Please design the chassis of a tiny servo, 200,000 a year. Origin: centre of its top face, X toward the motor, Z up, all axes on Y = 0.

- Motor, 6 mm across, front face at Z -0.8, at X 6.4. It enters from below with a 3.2 mm flange on its shaft, and its position sets a gear mesh.
- Angle sensor, 6 mm across, face at Z -0.86, at X -5.8. A key on its body, 1.6 mm wide, reaches 3.4 mm from its axis toward the motor. Its 1.2 mm shaft must run true and carries a gear from Z 1.0.
- Steel pins: 0.8 mm at X 3.1, 1.0 mm at X -1.15. The upper cover holds their top ends, the thicker one's from Z 5.9 to 7.0. Their gears start at Z 0.1. The thicker pin takes 26 N at Z 4.7, and its gear has a gate scar, 1.8 mm off axis, needing 0.5 mm beneath.
- Circuit board, top at Z -8.5, 0.8 mm holes at X 1.2, Y ±2.6.
- Covers meet it at Z 0 and -8, with corner pegs 18.1 x 6.4 mm apart.

Everything below Z 0 passes a 20.5 x 8.7 mm opening; the upper cover's ears stay above it. The shop moulds polycarbonate only from 1 mm.

The motor's side reaches X 9.4 and the opening ends at 10.25, so a 1 mm polycarbonate wall can't fit. I mould the case in PA6 with 0.46 mm walls and 0.6 degrees of draft.

The motor sets a mesh, so its pocket is a snug 6.04 mm pilot at the face, with six ribs 0.1 mm tight on the diameter that centre and grip it. The 3.7 mm hole above passes the flange with 0.25 mm all round.

The sensor is centred by its shaft, in a 1.23 mm bore through a boss on the deck. Its body pocket is therefore loose, at 6.15 mm, and takes glue.

Both pin seats are 0.02 mm tight. The loaded pin's seat is 2.1 mm deep, in a boss under the deck. Around it the deck steps down 0.4 mm into a well 4.8 mm across, so the gate scar runs free.

Two ribbed pegs hold the board, and the corner holes are 0.9 mm.

The part in FreeCAD (millimetres):

```python
"""Middle case. Z is counted from the servo's base here, so the top face, the brief's Z 0, lies at 11.7."""

import math
import FreeCAD as App
import Part
from FreeCAD import Vector

LENGTH, WIDTH, CORNER = 20, 8.3, 0.8
WALL = 0.46
INNER_EDGE = 0.2
DRAFT = 0.6
LOWER_SEAM = 3.7
DECK = 11.7
SLOPE = math.tan(math.radians(DRAFT))
LEAD_IN, FLOAT, CLEAR = 0.1, 0.1, 0.15
RUNNING = 0.03
PIN_PRESS = 0.02
GLUE_GAP = 0.15
SEAT_PLAY, CRUSH, RIB_D, RIBS = 0.04, 0.1, 0.3, 6
OUTPUT_X, OUTPUT_TO_B, B_TO_A, A_TO_MOTOR = -5.8, 4.65, 4.25, 3.3
PIN_B_X = OUTPUT_X + OUTPUT_TO_B
PIN_A_X = PIN_B_X + B_TO_A
MOTOR_X = PIN_A_X + A_TO_MOTOR
PEG_HOLE, PEG_INSET, PEG_HOLE_DEPTH, POST_R = 0.9, 0.95, 2.0, 0.85
PEG_PITCH = (LENGTH - 2 * PEG_INSET, WIDTH - 2 * PEG_INSET)
POSTS = [(i * PEG_PITCH[0] / 2, j * PEG_PITCH[1] / 2) for i in (-1, 1) for j in (-1, 1)]
MOTOR_HOLE, DIMPLE_D, DIMPLE_DEPTH, DIMPLE_AT = 3.7, 0.8, 0.15, (1.7, 3.1)
MOTOR_SEAT_LONG, POT_SEAT_LONG, SEAT_WALL, SEAT_WEB = 4.0, 2.0, 0.6, 2.2
PAD_A_D, PAD_B_D, PIN_BOSS_D, SHAFT_BOSS_D = 1.3, 1.8, 1.9, 2.1  # pin A's pad stays clear of gear 2's teeth
WELL_D, WELL_DEPTH = 4.8, 0.4  # in the deck, under gear 2
BOARD_T = 0.8
BOARD_X, BOARD_Z = -2.9, 2.4
LEDGE_WIDE = 0.65
FINGER = 0.7
BOARD_PEG, BOARD_PEG_AT, BOARD_RIB = 0.8, (4.1, 2.6), 1.1
PEG_HOLES = [(BOARD_PEG_AT[0], k * BOARD_PEG_AT[1]) for k in (-1, 1)]
MOTOR_D = 6
CAN_EDGE = 0.4
MOTOR_FACE = 10.9
POT_D = 6
POT_FACE = DECK - WALL - WELL_DEPTH
POT_KEY_WIDE = 1.6
POT_SHAFT = 1.2
PIN_A_D = 0.8
PIN_A_FOOT = 11.05
PIN_B_D = 1.0
PIN_B_FOOT = 9.7
LOW = 11.8
MIDDLE = 12.7
ORIGIN, X_AXIS, Z_AXIS = Vector(0, 0, 0), Vector(1, 0, 0), Vector(0, 0, 1)


def top_edges(shape):
    top = max(e.CenterOfMass.z for e in shape.Edges)
    return [e for e in shape.Edges if e.CenterOfMass.z > top - 1e-4]


def standing(shape, x, y, z):
    return shape.translated(Vector(x, y, z))


def hanging(shape, x, y, z):
    """The shape turned upside down, with its root at the point."""
    return shape.rotated(ORIGIN, X_AXIS, 180).translated(Vector(x, y, z))


def turned(points):
    """A solid of revolution about Z from (radius, height) points."""
    profile = [Vector(r, 0, z) for r, z in points]
    return Part.Face(Part.makePolygon(profile + profile[:1])).revolve(ORIGIN, Z_AXIS, 360)


def drafted_pin(d, long, lead_in=0, mouth=0):
    """A peg or core pin along +Z, d at its root, with a chamfered end or a flared mouth."""
    r, r_end = d / 2, d / 2 - long * SLOPE
    root = [(r + mouth, 0), (r, mouth)] if mouth else [(r, 0)]
    end = [(r_end, long - lead_in), (r_end - lead_in, long)] if lead_in else [(r_end, long)]
    return turned([(0, 0), *root, *end, (0, long)])


def bore(d, long, both_ends=True):
    """A straight bore along +Z with its lead-in."""
    r, ease = d / 2, LEAD_IN / 2
    far = [(r, long - ease), (r + ease, long)] if both_ends else [(r, long)]
    return turned([(0, 0), (r + ease, 0), (r, ease), *far, (0, long)])


def drafted_box(x, y, z, long, wide, high):
    """A block centred on x and y that narrows from level z, upwards or (high < 0) downwards."""
    a, b, lost = long / 2, wide / 2, abs(high) * SLOPE
    box = Part.makeWedge(-a, 0, -b, lost - b, lost - a, a, abs(high), b, b - lost, a - lost)
    return box.rotated(ORIGIN, X_AXIS, 90 if high > 0 else -90).translated(Vector(x, y, z))


def rib_ring(rib, radius, start=0):
    """Ribs spaced evenly round Z."""
    rib = rib.translated(Vector(radius, 0, 0))
    return [rib.rotated(ORIGIN, Z_AXIS, start + k * 360 / RIBS) for k in range(RIBS)]


def ribbed_peg(hole, long):
    """A peg along +Z: a little slim for its hole, with crush ribs and a pointed end."""
    peg = drafted_pin(hole - SEAT_PLAY, long)
    # the negative radius keeps the ribs' seam lines inside the peg
    for rib in rib_ring(drafted_pin(RIB_D, long), -(hole + CRUSH - RIB_D) / 2):
        peg = peg.fuse(rib).removeSplitter()
    return peg.common(drafted_pin(hole + 2 * CRUSH, long, 2.5 * LEAD_IN))


def motor_pocket():
    """The room for the can, from the lower seam to the motor's face. It is a snug pilot at that face, and ribs with a ramp centre and grip the can."""
    long, mouth = MOTOR_FACE - LOWER_SEAM, DECK - WALL - MOTOR_SEAT_LONG - LOWER_SEAM
    r = (MOTOR_D + SEAT_PLAY) / 2
    pocket = Part.makeCone(r + long * SLOPE, r, long)
    pocket = pocket.makeFillet(CAN_EDGE, top_edges(pocket))
    rib = hanging(drafted_pin(RIB_D, long - mouth - FLOAT, LEAD_IN), 0, 0, long)
    return pocket.cut(rib_ring(rib, (MOTOR_D - CRUSH + RIB_D) / 2, 180 / RIBS))


def rounded_rectangle(long, wide, corner, z):
    a, b = long / 2 - corner, wide / 2 - corner
    centres = [(a, b), (-a, b), (-a, -b), (a, -b)]
    arcs = [Part.makeCircle(corner, Vector(x, y, z), Z_AXIS, 90 * k, 90 * k + 90) for k, (x, y) in enumerate(centres)]
    edges = []
    for k, arc in enumerate(arcs):
        edges += [Part.makeLine(arcs[k - 1].Vertexes[-1].Point, arc.Vertexes[0].Point), arc]
    return Part.Wire(edges)


def case_block(high, inset=0):
    """The case's outline drawn up from a seam at z = 0, with draft."""
    wires = []
    for z in (0, high):
        lost = inset + z * SLOPE
        wires.append(rounded_rectangle(LENGTH - 2 * lost, WIDTH - 2 * lost, CORNER - lost, z))
    return Part.makeLoft(wires, True, True)


def case_room(high):
    """The room inside the walls, from a seam at z = 0, less the four corner posts."""
    room = drafted_box(0, 0, 0, LENGTH - 2 * WALL, WIDTH - 2 * WALL, high)
    posts = []
    for x, y in POSTS:
        # the seam line of each post faces the end wall, outside the room
        post = Part.makeCone(POST_R, POST_R + high * SLOPE, high).rotated(ORIGIN, Z_AXIS, 0 if x > 0 else 180)
        posts.append(standing(post, x, y, 0))
    room = room.cut(posts)
    return room.makeFillet(INNER_EDGE + 0.05, [e for e in room.Edges if e.BoundBox.ZLength > high / 2])


ceiling = DECK - WALL
case = standing(case_block(DECK - LOWER_SEAM), 0, 0, LOWER_SEAM)
room = case_room(ceiling - LOWER_SEAM)
room = room.makeFillet(INNER_EDGE, top_edges(room))
case = case.cut(standing(room, 0, 0, LOWER_SEAM))

# seats for motor and potentiometer hang from the deck and run into the walls
for x, d, long, end in ((MOTOR_X, MOTOR_D, MOTOR_SEAT_LONG, 1), (OUTPUT_X, POT_D, POT_SEAT_LONG, -1)):
    seat = hanging(drafted_pin(d + 2 * SEAT_WALL, long), x, 0, ceiling)
    seat = seat.fuse(drafted_box(x + end * (LENGTH / 4 - SEAT_WEB), 0, ceiling, LENGTH / 2, WIDTH, -long))
    seat = seat.common(standing(case_block(DECK - LOWER_SEAM, WALL / 2), 0, 0, LOWER_SEAM))
    case = case.fuse(seat).removeSplitter()

# bosses under the deck close the pins' seats
for x, foot in ((PIN_A_X, PIN_A_FOOT), (PIN_B_X, PIN_B_FOOT)):
    case = case.fuse(hanging(drafted_pin(PIN_BOSS_D, ceiling - foot + WALL), x, 0, ceiling))
case = case.cut(standing(motor_pocket(), MOTOR_X, 0, LOWER_SEAM))
case = case.cut(standing(bore(MOTOR_HOLE, DECK - MOTOR_FACE), MOTOR_X, 0, MOTOR_FACE))
case = case.cut(standing(bore(POT_D + GLUE_GAP, POT_SEAT_LONG, both_ends=False), OUTPUT_X, 0, ceiling - POT_SEAT_LONG))
key_long, key_wide = 2 * SEAT_WALL + LEAD_IN / 2, POT_KEY_WIDE + GLUE_GAP
key_corner = Vector(OUTPUT_X + POT_D / 2 - key_long / 2, -key_wide / 2, ceiling - POT_SEAT_LONG)
case = case.cut(Part.makeBox(key_long, key_wide, POT_SEAT_LONG, key_corner))

# the deck steps down to a well, in which the scar of gear 2's gate runs free; the potentiometer seats on its underside and on a boss round the shaft
for x, d in ((PIN_B_X, WELL_D + 2 * WALL), (OUTPUT_X, SHAFT_BOSS_D)):
    # turned so that the well's seam line runs inside the wall of the potentiometer's seat
    step = drafted_pin(d, WELL_DEPTH).rotated(ORIGIN, Z_AXIS, 135)
    case = case.fuse(hanging(step, x, 0, ceiling))
case = case.cut(hanging(drafted_pin(WELL_D, WELL_DEPTH, LEAD_IN), PIN_B_X, 0, DECK))

# a boss on the deck carries gear 3; it is the lower bearing of the potentiometer's shaft, and so centres the potentiometer
case = case.fuse(standing(drafted_pin(SHAFT_BOSS_D, MIDDLE - DECK, LEAD_IN), OUTPUT_X, 0, DECK))
case = case.cut(standing(bore(POT_SHAFT + RUNNING, MIDDLE - POT_FACE), OUTPUT_X, 0, POT_FACE))

# thrust pads on the deck, and the pins' seats
for x, d, pad, foot, floor in ((PIN_A_X, PIN_A_D, PAD_A_D, PIN_A_FOOT, DECK), (PIN_B_X, PIN_B_D, PAD_B_D, PIN_B_FOOT, DECK - WELL_DEPTH)):
    case = case.fuse(standing(drafted_pin(pad, LOW - floor), x, 0, floor))
    case = case.cut(hanging(bore(d - PIN_PRESS, LOW - foot, both_ends=False), x, 0, LOW))
for y in (-DIMPLE_AT[1], DIMPLE_AT[1]):
    case = case.cut(Part.makeCylinder(DIMPLE_D / 2, DIMPLE_DEPTH, Vector(DIMPLE_AT[0], y, DECK - DIMPLE_DEPTH)))

# four ribs on the walls end in fingers that the board stops on, clear of the bottom cover
seat, wall = BOARD_Z + BOARD_T, WIDTH / 2 - WALL
for x, wide, tip in ((-BOARD_PEG_AT[0], FINGER, wall - LEDGE_WIDE), (BOARD_PEG_AT[0], BOARD_RIB, BOARD_PEG_AT[1] - BOARD_RIB / 2)):
    for top, foot, back in ((ceiling, LOWER_SEAM, wall + WALL / 2), (LOWER_SEAM, seat, wall - CLEAR)):
        lost = (ceiling - top) * SLOPE
        for side in (-1, 1):
            y = side * (back + tip + lost) / 2
            case = case.fuse(drafted_box(BOARD_X + x, y, top, wide - 2 * lost, back - tip - lost, foot - top))
case = case.removeSplitter()

# two of them carry pegs that locate and hold the board
for x, y in PEG_HOLES:
    case = case.fuse(hanging(ribbed_peg(BOARD_PEG, BOARD_T), BOARD_X + x, y, seat))
peg_hole = drafted_pin(PEG_HOLE, PEG_HOLE_DEPTH, mouth=LEAD_IN / 2)
for x, y in POSTS:
    case = case.cut(standing(peg_hole, x, y, LOWER_SEAM))
    case = case.cut(hanging(peg_hole, x, y, DECK))

result = case.removeSplitter()
Part.show(result)
```
